Background: a two-pole, three-phase induction motor on 60 Hz drives a pump at 3,450 rpm with 1.2 Nm. This is the magnetic body of its rotor.

- The stator around it has a 58 mm bore, 60 mm length and 24 slots. Leave at least 0.25 mm of air gap on the radius.
- The shaft's seat is 20.03 mm and carries the torque by a press fit.
- An aluminium cage is cast through the core. It needs at least 600 mm² of bars in all, and its end rings cover radii 14 to 28 mm on both end faces.
- The melt must not run out at the rim while the cage is cast.
- Torque should be even, without a preferred resting position.
- Quantity: 20,000 a year.

The field alternates in the rotor, so the core is a stack of insulated laminations in M400-50A rather than solid steel. At 0.5 mm each, 120 of them make the 60 mm length. They are stamped and interlocked, then ground true once the cage is in.

The finished outside is 57.4 mm, for an air gap of 0.3 mm. The bore is 20 mm, so the shaft is 0.03 mm tight.

Eighteen slots of about 36 mm² give 640 mm² of bar. They are pear-shaped, wide outside and narrow inside, which keeps the teeth between them at an even 3.8 mm. All lie between radii 18.4 and 27.9 mm, under the end rings. A 0.8 mm bridge closes each slot at the rim and holds the melt in. The stack is twisted by 15° over its length, one stator slot pitch, so no bar faces a slot opening all at once.

CAD program (FreeCAD, mm):

```python
"""Rotor core."""

import math
import FreeCAD as App
import Part
from FreeCAD import Vector

CORE_L = 60
STATOR_BORE = 58
AIR_GAP = 0.3
BARS, BAR_HEAD, BAR_FOOT, SKEW = 18, (25.4, 2.5), (20, 1.55), 15  # centre from the axis and radius of a bar's two round ends
ROTOR_SEAT = 20


def polar(radius, degrees):
    return radius * math.cos(math.radians(degrees)), radius * math.sin(math.radians(degrees))


def tube(outside, bore, length):
    return Part.makeCylinder(outside / 2, length).cut(Part.makeCylinder(bore / 2, length))


def rotor_bars():
    """Pear-shaped, so that the teeth between them are parallel."""
    (head, big), (foot, small) = BAR_HEAD, BAR_FOOT
    flank = 90 + math.degrees(math.asin((big - small) / (head - foot)))
    x0, y0, _ = Vector(foot, 0, 0) + Vector(*polar(small, flank), 0)
    x1, y1, _ = Vector(head, 0, 0) + Vector(*polar(big, flank), 0)
    slot = Part.Wire([
        Part.Arc(Vector(x0, -y0, 0), Vector(foot - small, 0, 0), Vector(x0, y0, 0)).toShape(),
        Part.makeLine(Vector(x0, y0, 0), Vector(x1, y1, 0)),
        Part.Arc(Vector(x1, y1, 0), Vector(head + big, 0, 0), Vector(x1, -y1, 0)).toShape(),
        Part.makeLine(Vector(x1, -y1, 0), Vector(x0, -y0, 0)),
    ])
    axis = Part.Wire([Part.makeLine(Vector(0, 0, 0), Vector(0, 0, CORE_L))])
    helix = Part.makeHelix(CORE_L * 360 / SKEW, CORE_L, 1)
    sweep = Part.BRepOffsetAPI.MakePipeShell(axis)
    sweep.setAuxiliarySpine(helix, False, 0)
    sweep.add(slot)
    sweep.build()
    sweep.makeSolid()
    bar = sweep.shape()
    return [bar.rotated(Vector(0, 0, 0), Vector(0, 0, 1), 360 * k / BARS) for k in range(BARS)]


stock = 0.0

core = tube(STATOR_BORE - 2 * (AIR_GAP - stock), ROTOR_SEAT - 2 * stock, CORE_L)
core = core.cut(rotor_bars())

result = core
Part.show(result)
```
